A prosthetic forearm has a smooth grey cover with recesses for black inlays that look like open basketwork. This inlay fills the recess on the medial side, toward the wrist.

- Position: x = 107 to 199 mm from the elbow axis, up to 45 mm across, with a freely curved outline given by the cover's recess.
- The recess is seen square from 25° to the back of the medial side.
- Cover there: an oval of 68 × 66 mm at x = 130, narrowing to 60 × 59 mm at x = 180.
- Recess floor: a ledge 3.5 mm wide, 1.6 mm below the cover's surface. Behind the rest of the inlay the cover is open.
- The inlay must not stand proud, or sleeves will catch on it.
- Load: the grip of a hand. Sweat and rain.
- Quantity: 120 a year.

The inlay is curved both ways and full of holes, and no mould is worth making for 120, so it is printed from nylon powder in PA12 and dyed black. Dye doesn't clog the holes as paint could.

It is 1.4 mm thick. On a ledge 1.6 mm deep that leaves it 0.2 mm under the cover's surface, where a sleeve can't catch its edge. A gap of 0.2 mm all round lets it drop into the recess, where it is glued to the ledge.

The weave is a lattice of slots, 2 mm along the arm and 4.2 mm round it, at pitches of 5 and about 7.4 mm. Every second row is shifted by half a pitch, which gives the basket look. Bars of about 3 mm stay between slots. Each slot is cut square to the surface, so the pattern looks even round the curve. Near the outline half slots fill in, and a border of at least 0.9 mm stays whole.

The model, in build123d:

```python
"""Medial distal panel."""

import functools
import math
from build123d import *
from build123d import SkipClean

AXIS_Z = 8                      # the elbow axis lies this far to the volar side of the forearm's centre line


def polar(r, angle, centre=(0, 0)):
    return centre[0] + r * math.cos(math.radians(angle)), centre[1] + r * math.sin(math.radians(angle))


def block(x0, x1, y0, y1, z0, z1):
    return Solid.make_box(x1 - x0, y1 - y0, z1 - z0, Plane((x0, y0, z0)))


def prism(sketch, start, end, plane=Plane.XY):
    """A sketch laid on a plane and drawn from start to end along its normal."""
    return Solid.extrude(plane.offset(start) * sketch.face(), plane.z_dir * (end - start))


UPPER_ROWS = ((-312, 50, -37, 61, 2, 8), (-250, 50, -38, 61, 2, 8), (-205, 50, -43, 61, 2, 8), (-150, 50, -52, 61, 2, 8),
              (-100, 48, -51, 57, 2, 7), (-55, 43, -44, 48, 2, 4), (-7, 36, -36, 36, 2, 0))
FORE_ROWS = ((-20, 46, -42, 39, 2.8, 0), (40, 43, -41, 38, 2.8, 0), (80, 39, -37, 37, 2.4, 0), (130, 34, -32, 34, 2.2, 0),
             (180, 30, -29, 30, 2, 0), (224, 28, -28, 28, 2, 0))
PANEL_WALL = 1.4
PANEL_SUNK = 0.2
PANEL_GAP = 0.2
WEAVE_SLOT, WEAVE_PITCH, WEAVE_MARGIN = (2, 4.2), (5, 7.4), 0.9         # along and round the limb; the weave is a lattice of slots
SHOULDER_PANEL = ((-270, 0), (-264, 14), (-254, 26), (-246, 29), (-239, 26), (-238, 14), (-238, 0))
REAR_SHOULDER_PANEL = ((-260, 0), (-259, 18), (-256, 33), (-246, 40), (-237, 39), (-233, 30), (-232, 14), (-232, 0))
BICEPS_PANEL = ((-216, 70), (-216, 59), (-213, 51), (-207, 44), (-197, 39), (-176, 35), (-153, 33), (-129, 32), (-104, 32), (-85, 34), (-69, 38), (-58, 43), (-52, 52), (-51, 70))
TRICEPS_PANEL = ((-213, -60), (-212, -40), (-208, -26), (-199, -14), (-187, -9), (-166, -7), (-129, -9), (-98, -13), (-79, -18), (-66, -25), (-59, -38), (-58, -60))
PANEL_VIEW = 25
DISTAL_PANEL = ((195, 10), (198, 3), (196, -6), (190, -12), (179, -15), (162, -16), (140, -19), (120, -24), (109, -24), (107, -19), (115, -10), (126, 4), (133, 16), (139, 20), (147, 21), (166, 18), (185, 14))
PROXIMAL_PANEL = ((115, 27), (119, 20), (116, 10), (107, -2), (94, -16), (79, -26), (59, -29), (43, -25), (32, -16), (27, -4), (25, 8), (30, 19), (41, 28), (53, 33), (67, 35), (86, 35), (103, 32))


def row_at(rows, x):
    """The section at x, on a curve through the rows that never overshoots them."""
    k = max(i for i in range(len(rows) - 1) if i == 0 or rows[i][0] <= x)
    rates = [[(v - u) / (b[0] - a[0]) for u, v in zip(a, b)] for a, b in zip(rows, rows[1:])]
    slopes = [rates[0], *([2 * p * q / (p + q) if p * q > 0 else 0 for p, q in zip(a, b)] for a, b in zip(rates, rates[1:])), rates[-1]]
    h = rows[k + 1][0] - rows[k][0]
    t = (x - rows[k][0]) / h
    return [(1 + 2 * t) * (1 - t) ** 2 * a + t * (1 - t) ** 2 * h * p + t * t * (3 - 2 * t) * b + t * t * (t - 1) * h * q
            for a, b, p, q in zip(rows[k], rows[k + 1], slopes[k], slopes[k + 1])]


def skin_point(rows, x, angle, inset=0.0):
    """The point of the skin at x, angle degrees from the top toward the lateral side."""
    _, half, low, high, n, mid = row_at(rows, x)
    up, out = math.cos(math.radians(angle)), math.sin(math.radians(angle))
    tall = (high - mid if up > 0 else mid - low) - inset
    r = (abs(out) ** n + abs(up) ** n) ** (-1 / n)
    return Vector(x, -(half - inset) * r * out, mid + tall * r * up)


def skin_plane(rows, x, angle, inset=0.0):
    """The plane that touches the skin there, its normal outward and its x along the limb."""
    along = skin_point(rows, x + 0.5, angle, inset) - skin_point(rows, x - 0.5, angle, inset)
    around = skin_point(rows, x, angle + 0.5, inset) - skin_point(rows, x, angle - 0.5, inset)
    normal = around.cross(along)
    return Plane(skin_point(rows, x, angle, inset), x_dir=along, z_dir=normal)


def skin_section(rows, x, inset):
    points = [skin_point(rows, x, angle, inset) for angle in range(0, 360, 20)]
    return Face(Wire([Edge.make_spline(points, periodic=True, parameters=list(range(len(points) + 1)))]))


@functools.cache
def skin(rows, inset=0.0, past=0.0, sections=12):
    """The smooth solid through the rows, inset all round, and running past both ends."""
    first, last = rows[0][0] - past, rows[-1][0] + past
    with BuildPart() as solid:
        loft([skin_section(rows, first + (last - first) * k / (sections - 1), inset) for k in range(sections)])
    return solid.part


def outline(points, shut=True, inset=0.0):
    """A sketch inside a spline: a closed one, or an open one shut by a straight line."""
    with BuildSketch() as sketch:
        with BuildLine():
            Spline(*points, periodic=shut)
            if not shut:
                Line(points[-1], points[0])
        make_face()
        if inset:
            offset(amount=-inset, kind=Kind.INTERSECTION)
    return sketch.sketch


def both_sides(half):
    return half[1:] + tuple((x, -y) for x, y in half[-2::-1])


FORE_VIEW = Plane.XZ.rotated((PANEL_VIEW, 0, 0))
PANELS = {"shoulder": (UPPER_ROWS, both_sides(SHOULDER_PANEL), True, Plane.XY, (30, 80), 0, 50),
          "rear shoulder": (UPPER_ROWS, both_sides(REAR_SHOULDER_PANEL), True, Plane.XY, (-80, -5), 180, 60),
          "biceps": (UPPER_ROWS, BICEPS_PANEL, False, Plane.XZ, (-60, 60), 0, 70),
          "triceps": (UPPER_ROWS, TRICEPS_PANEL, False, Plane.XZ, (-60, 60), 180, 80),
          "distal": (FORE_ROWS, DISTAL_PANEL, True, FORE_VIEW, (12, 60), 115, 60),
          "proximal": (FORE_ROWS, PROXIMAL_PANEL, True, FORE_VIEW, (12, 60), 110, 70)}
JACK = skin_plane(FORE_ROWS, 128, 120)
JACK_PAD = 11


def knob_plane(side=1):
    """Square to the axis of the elbow's unlock knob, on the medial side or mirrored."""
    return Plane((CAM_AT[0], 0, AXIS_Z - CAM_AT[1]), x_dir=(1, 0, 0), z_dir=(0, side, 0))


def panel_prism(name, inset=0.0):
    _, points, shut, plane, reach, *_ = PANELS[name]
    return prism(outline(points, shut, inset), *reach, plane)


def weave(name):
    """Staggered slots, each square to the skin, that fill a panel."""
    rows, points, shut, plane, _, middle, span = PANELS[name]
    runs = [edge.positions([k / 80 for k in range(81)]) for edge in outline(points, shut, PANEL_GAP + WEAVE_MARGIN).edges()]
    rim = [pair for run in runs for pair in zip(run, run[1:])]
    rim = [(a.X, a.Y, b.X, b.Y) for a, b in rim]

    def inside(point):
        x, y, _ = plane.to_local_coords(point)
        return sum((ay > y) != (by > y) and x < ax + (y - ay) * (bx - ax) / (by - ay) for ax, ay, bx, by in rim) % 2

    xs = [p[0] for p in points]
    centre = (min(xs) + max(xs)) / 2
    step = WEAVE_PITCH[1] / (skin_point(rows, centre, middle + 0.5) - skin_point(rows, centre, middle - 0.5)).length
    long, wide = WEAVE_SLOT[0] / 2, WEAVE_SLOT[1] / 2
    slots = []
    for column, x in enumerate(range(min(xs) + 3, max(xs), WEAVE_PITCH[0])):
        for k in range(-round(span / step), round(span / step) + 1):
            at = skin_plane(rows, x, middle + (k + column % 2 / 2) * step)
            for low, high in ((-wide, wide), (-wide, 0), (0, wide)):        # half slots along the rim
                tips = [at.from_local_coords((u, v, w)) for u in (-long, long) for v in (low, high) for w in (0, -1.8)]
                if all(map(inside, tips)):
                    slots.append(block(-long, long, low, high, -2.6, 0.6).moved(at.location))
                    break
    return slots


def woven(name, slots, halved=False):
    rows = PANELS[name][0]
    with BuildPart() as panel:
        add(panel_prism(name, PANEL_GAP))
        if halved:
            split(bisect_by=Plane.XZ)
        add(skin(rows, PANEL_SUNK), mode=Mode.INTERSECT)
        add(skin(rows, PANEL_SUNK + PANEL_WALL), mode=Mode.SUBTRACT)
        with SkipClean():
            add(slots, mode=Mode.SUBTRACT)
    return panel.part


@functools.cache
def forearm_panel(name):
    """A panel drawn for the lateral side and left whole where one of its pair makes room for the charging socket or the unlock knob, and the slots left out there, which the plain one of the pair has."""
    port, d = {"distal": (JACK, JACK_PAD), "proximal": (knob_plane(-1), KNOB_WELL)}[name]
    slots = weave(name)
    near = [slot for slot in slots if math.hypot(*tuple(port.to_local_coords(slot.position))[:2]) < d / 2 + 3]
    return woven(name, [slot for slot in slots if slot not in near]), near


def plain_forearm_panel(name):
    blank, slots = forearm_panel(name)
    with BuildPart() as panel, SkipClean():
        add(blank)
        add(slots, mode=Mode.SUBTRACT)
    return panel.part


UNLOCK_ANGLE = 35
CAM_R = 41
KNOB_WELL = 22
CAM_AT = polar(CAM_R, UNLOCK_ANGLE)

result = plain_forearm_panel('distal').mirror(Plane.XZ)
```
